Inside the upright hand grip of an arm-training table, this part turns on two ball bearings and carries the forearm rest. From its lower face, the lower bearing (28 mm outside, 7 mm wide) lies at 0 to 7 mm and the upper one (24 mm, 5 mm wide) at 95 to 100 mm, with an 18 mm spacer between; a plug 23.9 mm across with an O-ring closes the top at 126 mm, and a 3 mm rubber sleeve gives a 35 mm grip from 30 mm up. The rest's steel plate is screwed on from below by four M4 screws on a 39 mm circle at −5°, −60°, −120° and −175°, the forearm pointing to −90°; a patient may lean on it with 300 N, 200 mm off the axis, in sweaty hands' reach, and 300 are needed a year.

Leaning gives 300 N × 200 mm = 60 N m, which the bearings, 94 mm apart at their middles, take as a pair of forces of about 640 N. The core is the tube between them. I turn it from 6061-T6 and anodise it against sweat, with the bore masked: a layer 0.01 mm thick would narrow the seats by about as much, and double the lower one's press.

The foot is 50 mm across and 13 mm high, enough for blind M4 threads outside the bearing seat. It tapers to a 37 mm neck, then steps to 29 mm for the sleeve. Just above that step the wall is 3.5 mm and the stress about 43 N m / 1,600 mm³ = 27 MPa.

Only one bearing may fix the height. The lower seat is 27.99 mm, a press fit against a shoulder. The upper is 24.02 mm, so that ring slides, with 1 mm free below it; two fixed rings would load each other.

The upper seat runs on to the top, where the same bore takes the plug, and a lead-in keeps its O-ring from being cut. Between the seats a 22 mm bore clears the spacer.

CAD program (CadQuery, mm):

```python
"""Grip core."""

import math
import cadquery as cq

PITCH = {3: 0.5, 4: 0.7, 5: 0.8, 6: 1, 8: 1.25, 10: 1.5}
LEAD_IN = 0.5
THIN_PRESS = 0.01  # by which the lower bearing's seat is under size; a thin-section bearing has little play to lose
HOUSING_SHOULDER = 24
CORE_THREAD = 8
LINK_Z = 138
LINK_T = 6
LINK_PCD = 39
LINK_ANGLES = (-5, -60, -120, -175)
SWIVEL_SPAN = 100
LOWER_BEARING = (28, 7)
UPPER_BEARING = (24, 5)
FLOAT_FIT, FLOAT_GAP = 0.02, 1  # the upper bearing's outer ring slides in its seat, and stands clear of the shoulder
HUB_Z, HUB_D, HUB_FLANGE, HUB_NECK, CORE_D, CORE_BORE = LINK_Z + LINK_T, 50, 13, 37, 29, 22
GRIP_Z = 174
GRIP_TOP = 270


def bore(points, d, depth):
    """Holes to cut upwards from the underside, at each of the points."""
    return cq.Workplane("XY").pushPoints(points).circle(d / 2).extrude(depth)


def blind(points, m, depth):
    """A tapped blind hole, drilled three pitches deeper."""
    return bore(points, m, depth).union(bore(points, round(m - PITCH[m], 1), depth + 3 * PITCH[m]))


def core_profile():
    """Radius and height of the grip core's outside, from the link up."""
    neck, top = GRIP_Z - HUB_Z, GRIP_TOP - HUB_Z
    return [(HUB_D / 2, 0), (HUB_D / 2, HUB_FLANGE), (HUB_NECK / 2, HUB_FLANGE + 9), (HUB_NECK / 2, neck), (CORE_D / 2, neck), (CORE_D / 2, top - LEAD_IN), (CORE_D / 2 - LEAD_IN, top)]


def core_seats():
    """Radius and height of the bore from below, and from above, where a lead-in also takes the cap's O-ring."""
    top, (low, low_w), (high, high_w) = GRIP_TOP - HUB_Z, LOWER_BEARING, UPPER_BEARING
    lower, upper = (low - THIN_PRESS) / 2, (high + FLOAT_FIT) / 2
    return ([(lower + LEAD_IN, 0), (lower, LEAD_IN), (lower, low_w), (HOUSING_SHOULDER / 2, low_w), (HOUSING_SHOULDER / 2, low_w + 2)],
            [(upper + LEAD_IN, top), (upper, top - 3 * LEAD_IN), (upper, SWIVEL_SPAN - high_w - FLOAT_GAP)])


def link_screws():
    return [(LINK_PCD / 2 * math.cos(math.radians(a)), LINK_PCD / 2 * math.sin(math.radians(a))) for a in LINK_ANGLES]


profile, (lower, upper) = core_profile(), core_seats()
core = (
    cq.Workplane("XZ")
    .polyline([*profile, *upper, (CORE_BORE / 2, upper[-1][1]), (CORE_BORE / 2, lower[-1][1]), *lower[::-1]])
    .close()
    .revolve(360, (0, 0, 0), (0, 1, 0))
    .cut(blind(link_screws(), 4, CORE_THREAD))
)

result = core
```
